A rod holds the rear of a urine bowl at the right tilt behind a cow. It hangs between a joint above and a ball joint below.

- Origin: the upper joint's pin. Forward is toward the cow.
- Upper end: meets a 25 mm cross tube whose centre is 29 mm behind and 45 mm below the origin. Its axis lies in the fore-and-aft plane, square to the line from there.
- Lower end: the ball's centre is 897 mm straight below. Its shank leans 21° forward going up and begins 30 mm from the centre. It screws into a plug, 16 mm in diameter and 24 mm long, that sits inside the rod.
- Between 100 and 500 mm down, stay 30 mm or more behind the line from pin to ball, for the cow's rump and tail.
- Load: 615 N in compression.
- Urine and washing.
- 100 a year.

The plug asks for a 16 mm bore, and a 22 × 3 tube gives it. 304 stands the urine, and a mandrel bender makes the shape in one piece.

From the upper joint the tube runs back to a knee 148 mm behind the line and 228 mm down, then forward to a second bend 50 mm ahead of the line. From there it meets the ball's shank in line. Both bends have a 50 mm radius. The top is notched to 25 mm for the cross tube, deep enough for the whole wall to seat on it.

The room for the cow costs strength. At the knee the tube's axis is about 142 mm off the line of force: 615 × 0.142 = 87 N m, and on 753 mm³ that is 116 MPa in a straight tube. On the inner side of the 50 mm bend it is 16% more, 135 MPa, or 138 with the direct compression. Yield is 210, which leaves a factor of 1.5. A 20 × 2 tube has the same bore but only 464 mm³: it looks safe at 188 MPa as a straight tube, yet the bend and the compression bring it to 220, about 5% over yield. The rod should still be load-tested.

The part in build123d (millimetres):

```python
"""Rear rod."""

import math
from collections import namedtuple
from build123d import *

Bore = namedtuple("Bore", "at along d depth kind", defaults=["drill"])  # kind: drill, ream or tap
Pipe = namedtuple("Pipe", "d wall")
ON_BASE = (Align.CENTER, Align.CENTER, Align.MIN)


def spot(point, x=0):
    return Vector(x, point.real, point.imag)


def through(at, along, d, span, kind="drill"):
    """A hole of that length, centred on a point."""
    along = Vector(along).normalized()
    return Bore(Vector(at) - along * span / 2, along, d, span, kind)


def notch(at, along, pipe):
    """The saddle in a tube's end that sits on this pipe."""
    return through(at, along, math.ceil(2 * pipe.d) / 2, 100)


HUB = Pipe(25, 5)
YOKE_T = 3
YOKE_WEB = 24
YOKE_PIN = 2 * (YOKE_WEB + YOKE_T)
ROD, ROD_R, ROD_LENGTH, ROD_KNEE, ROD_LOW = Pipe(22, 3), 50, 897, -148 - 228j, 50 - 765j  # the wall is for the bending at the knee
ROD_WAY = ROD_KNEE / abs(ROD_KNEE)
ROD_END_WAY = (ROD_LOW + ROD_LENGTH * 1j) / abs(ROD_LOW + ROD_LENGTH * 1j)
BALL_SHANK = 30


def round_bar(d, start, end, mode=Mode.ADD):
    start, end = Vector(start), Vector(end)
    with Locations(Plane(start, z_dir=end - start)):
        Cylinder(d / 2, (end - start).length, align=ON_BASE, mode=mode)


def bore(holes):
    for hole in holes:
        round_bar(hole.d, hole.at, Vector(hole.at) + Vector(hole.along).normalized() * hole.depth, Mode.SUBTRACT)


ROD_BALL = -ROD_LENGTH * 1j
ROD_PATH = [tuple(spot(p)) for p in (ROD_WAY * (YOKE_PIN + 5), ROD_KNEE, ROD_LOW, ROD_BALL + ROD_END_WAY * BALL_SHANK)]
ROD_HOLES = [notch(spot(ROD_WAY * YOKE_PIN), spot(ROD_WAY * 1j), HUB)]
pipe = ROD
path = ROD_PATH
radius = ROD_R
holes = ROD_HOLES

with BuildPart() as tube:
    with BuildLine() as centre:
        FilletPolyline(*path, radius=radius)
    for run in centre.edges():
        with BuildSketch(Plane(run @ 0, z_dir=run % 0)):
            Circle(pipe.d / 2)
            Circle(pipe.d / 2 - pipe.wall, mode=Mode.SUBTRACT)
        sweep(path=run)
    bore(holes)

result = tube.part
```
